Gripper lines plug in under a robot's forearm, at a panel that also covers the hatch through which two drive belts are checked. The hatch is 104 x 42 mm, centred 37 mm to one side of the forearm's centre line, in the floor of a recess 133 x 57 mm, 3 mm deep, with 10 mm corners; inside, the belts run up to 36 mm from the centre line. It must carry two air unions, a twelve-pole socket and a guarded brake button, all with M12 x 1 threads, 16 mm long from the panel's outer face and up to 19 mm across flats, and take the pull of plugging by hand; 100 a year, dry hall.

Everything mounts on one flat plate that lies flush in the recess: 132 x 56 mm, laser cut from 3 mm 5052, tumbled and painted. The thickness fills the recess and gives each M12 x 1 fitting three full threads, enough for hand forces and without loose nuts behind.

The four fittings stand in one row at 26 mm pitch, which leaves room for a spanner even beside the 19 mm hexagon of the button.

The row lies 11 mm off the plate's middle, towards the forearm's side. That puts the fittings' centres at 48 mm from the centre line and their inner edges at 42 mm, 6 mm outside the belts. They still pass through the hatch.

Four M4 screws at 118 x 40 mm go into the rim round the opening. With them out, the plate comes away with its lines and the belts can be reached.

The model, in build123d:

```python
"""User panel. Air and signals for the tool, and the brake release within reach of the quill; its lines are plugged in before it is screwed on."""

from typing import NamedTuple
from build123d import *

PITCH = {3: 0.5, 4: 0.7, 5: 0.8, 6: 1, 8: 1.25, 10: 1.5, 12: 1, 36: 1.5, 40: 1.5}
CLEAR = {3: 3.4, 4: 4.5, 5: 5.5, 6: 6.6, 8: 9, 10: 11}
COUNTERBORE = {3: 6, 4: 7.5, 5: 9.5, 6: 11, 8: 14}
UP = (0, 0, 1)
PANEL_T = 3.04
USER_PANEL = (132, 56, 10)
USER_SCREWS = (59, 20)
USER_PITCH, USER_ROW = 26, 11
UNION_THREAD = 12
*AIR_OUTLETS, USER_SOCKET, BUTTON = [(USER_PITCH * (k - 1.5), USER_ROW) for k in range(4)]  # on the user panel, from its middle


def corners(a, b):
    return [(a, b), (-a, b), (-a, -b), (a, -b)]


def outline(points):
    """A sketch through (u, v) or (u, v, radius) corners."""
    with BuildSketch() as sketch:
        Polygon(*[p[:2] for p in points], align=None)
        for u, v, *radius in points:
            if radius and radius[0]:
                fillet(sketch.vertices().sort_by_distance((u, v, 0))[0], radius[0])
    return sketch.sketch


def oblong(length, width, radius, x=0, y=0):
    return outline([(x + u, y + v, radius) for u, v in corners(length / 2, width / 2)])


def prism(sketch, start, end, plane=Plane.XY, mode=Mode.ADD):
    extrude(plane.offset(start) * sketch, amount=end - start, dir=plane.z_dir, mode=mode)


class Holes(NamedTuple):
    """Like holes: their mouths, the way that the drill goes, and their sizes."""
    spots: list
    way: tuple
    d: float
    depth: float
    thread: bool = False
    through: bool = True
    counterbore: tuple = ()
    countersink: float = 0
    flat: bool = False
    ream: bool = False

    @property
    def core(self):
        return round(self.d - (PITCH[self.d] if self.thread else 0.2), 1) if self.thread or self.ream else self.d

    @property
    def drilled(self):
        return self.depth + (0 if self.through else 1.6 * PITCH[self.d] if self.thread else 0.6 * self.ream)

    @property
    def mouths(self):
        return [Plane(spot, z_dir=-Vector(self.way)).location for spot in self.spots]

    @property
    def seats(self):
        """Where the heads of the screws bear."""
        return [mouth * Pos(0, 0, -self.counterbore[1] if self.counterbore else 0) for mouth in self.mouths]


def tapped(size, spots, way, depth, through=False, flat=False):
    return Holes(spots, way, size, depth, True, through, flat=flat)


def clearance(size, spots, way, depth, sink=0):
    return Holes(spots, way, CLEAR[size], depth, counterbore=(COUNTERBORE[size], sink) if sink else ())


def drill(*sets):
    top = (Align.CENTER, Align.CENTER, Align.MAX)
    for holes in sets:
        with Locations(*holes.mouths):
            Cylinder(holes.d / 2, holes.depth, align=top, mode=Mode.SUBTRACT)
            if holes.drilled > holes.depth:
                Cylinder(holes.core / 2, holes.drilled, align=top, mode=Mode.SUBTRACT)
            if holes.counterbore:
                Cylinder(holes.counterbore[0] / 2, holes.counterbore[1], align=top, mode=Mode.SUBTRACT)
            if holes.countersink:
                Cone(0, holes.countersink / 2, holes.countersink / 2, align=top, mode=Mode.SUBTRACT)


def level(spots, z):
    return [(p[0], p[1], z) for p in spots]


def flat_piece(sketch, thickness, *holes):
    with BuildPart() as part:
        prism(sketch, 0, thickness)
        drill(*holes)
    return part.part


USER_HOLES = [clearance(4, level(corners(*USER_SCREWS), 0), UP, PANEL_T), tapped(UNION_THREAD, level([*AIR_OUTLETS, USER_SOCKET, BUTTON], 0), UP, PANEL_T, True)]

result = flat_piece(oblong(*USER_PANEL), PANEL_T, *USER_HOLES)
```
